Fitters teach a bench robot its points while standing beside it. They hold a control unit in one hand and press its keys with the other. This is the housing of that unit, 300 a year.

It has to take:
- a screen 100 wide and 53 high, at the end away from the user;
- a sheet of 40 keys below the screen, whose field is 105 high, 68 wide in its lower part and 90 wide at the top;
- a 9-pin D-sub socket at the end nearest the user, with a flange 30.8 by 12.5 and M3 posts 25 apart, so that the lead hangs down clear of the hand.

Screen and key sheet, both 0.6 thick, must not stand proud where they could be peeled off. Between uses the unit lies flat on the machine's deck. Indoors; hands may be oily.

The screen wants width and the hand doesn't, so the outline has two parts: a head 128 wide, and a grip that narrows from 92 at its end to 88 at the waist. The whole is 200 long and 30 thick, with flat faces, so it lies still on a deck.

Corners have a radius of 9 and the long edges one of 4, where the palm goes round. Each side of the grip has seven upright grooves, 0.5 to 1.5 deep, for oily fingers.

Two recesses, 1 mm deep, take the face parts. The upper one, 112 by 67, leaves a margin round the screen. The lower one widens upward with the key field. The socket sits in the lower end, 12 off the middle.

ABS is tough enough for a hand unit, and moulding gives radii, recesses and grooves in one go. For that the grooves run through the full 30 and end in the edge radii: if they stopped 7 short of the front face, their ends would lock the case in its mould by 0.5 to 1.5. They leave 1.4 to 2.5 of the wall behind them.

The electronics fill the inside, and a solid block could take neither them nor the socket. So the case is a shell with walls of 3, open at the back, and screen, keys and socket all sit in it. A flat lid closes it and leaves a room 23 high. The lid is a piece of its own: ABS sheet 3 thick, cut to the opening with 0.2 of play all round, its outer edge broken by 0.5. Six countersunk 3 x 12 screws for plastics hold it against the shell's pillars and bite 9 deep. The edge radii draw the shell's rim back 0.1 to 0.7 from the lid's face, so the unit lies flat on its lid.

The socket's flange lies outside, over an opening 19 by 10 for its shell. The whole end wall is only 1.8 there. The posts' studs are 5 long, so past flange and wall they have 2.4 left, which fills an M3 nut; behind a wall of 3 it would be 1.2. The opening and the posts' holes lie across the mould's way and are cut after moulding.

Slots 40 by 4 behind screen and keys let their leads in. The one for the keys lies between two rows, so no key is pressed over a gap.

The part in CadQuery (millimetres):

```python
"""Pendant."""

import cadquery as cq

RIGHT = (1, 0, 0)
FORE = (0, -1, 0)
BOTH = (-1, 1)
DSUB_CUT = (19, 10)
DSUB_PITCH = 25
PENDANT_L, PENDANT_HEAD, PENDANT_GRIP, PENDANT_H = 200, 128, 92, 30
WALL, SOCKET_WALL, LID_T = 3, 1.8, 3  # the end wall is thin, for the nuts of the socket's posts
SCREWS = [(s * x, y) for s in BOTH for x, y in ((35, 11), (45, 105), (53, 189))]

PENDANT_PLUG = cq.Plane(origin=(-12, 0, 16), xDir=RIGHT, normal=FORE)


def symmetric(half, z, height):
    """A prism on the outline whose right half is given."""
    points = half + [(-x, y) for x, y in half[::-1]]
    return cq.Workplane("XY", origin=(0, 0, z)).polyline(points).close().extrude(height)


def round_corners(body, r):
    """Round the upright edges, except at the slight bend of the grip."""
    return body.edges("|Z").filter(lambda e: abs(e.Center().y - 45) > 1).fillet(r)


def make_pendant():
    """Wide head with a recess for the screen, waisted grip with grooves. A shell, open at the back for a flat lid."""
    head, grip = PENDANT_HEAD / 2, PENDANT_GRIP / 2
    half = [(grip, 0), (grip - 2, 45), (grip - 2, 80), (head, 115), (head, PENDANT_L)]
    case = round_corners(symmetric(half, 0, PENDANT_H), 9)
    case = case.faces("|Z").edges().fillet(4)

    screen = (
        cq.Workplane("XY", origin=(0, (126 + PENDANT_L - 7) / 2, PENDANT_H - 1))
        .rect(2 * (head - 8), PENDANT_L - 7 - 126)
        .extrude(1)
        .edges("|Z")
        .fillet(3)
    )
    keys = symmetric([(grip - 8, 7), (grip - 9, 82), (head - 10, 114), (head - 10, 121)], PENDANT_H - 1, 1)
    case = case.cut(screen).cut(keys)

    grooves = (  # right through, to leave the mould
        cq.Workplane("XY")
        .pushPoints([(s * (grip + 0.5), y) for s in BOTH for y in range(22, 80, 9)])
        .circle(3)
        .extrude(PENDANT_H)
    )
    case = case.cut(grooves)

    inner = [(grip - WALL, SOCKET_WALL), (grip - 2 - WALL, 45), (grip - 2 - WALL, 81), (head - WALL, 116), (head - WALL, PENDANT_L - WALL)]
    room = round_corners(symmetric(inner, -1, PENDANT_H - WALL), 9 - WALL)  # open at the back
    case = case.cut(room)

    # pillars that carry the lid, with pilot holes for its screws
    lid_seat = cq.Workplane("XY", origin=(0, 0, LID_T)).pushPoints(SCREWS)
    case = case.union(lid_seat.circle(7 / 2).extrude(PENDANT_H - WALL - LID_T))
    case = case.cut(lid_seat.circle(2.4 / 2).extrude(12))

    socket = cq.Workplane(PENDANT_PLUG).box(*DSUB_CUT, 12)
    posts = cq.Workplane(PENDANT_PLUG).rarray(DSUB_PITCH, 1, 2, 1).circle(1.6).extrude(6, both=True)
    case = case.cut(socket).cut(posts)

    leads = (  # leads of keys and screen
        cq.Workplane("XY", origin=(0, 0, PENDANT_H))
        .pushPoints([(0, 105), (0, 139)])
        .box(40, 4, 10)
    )
    return case.cut(leads)


result = make_pendant()
```
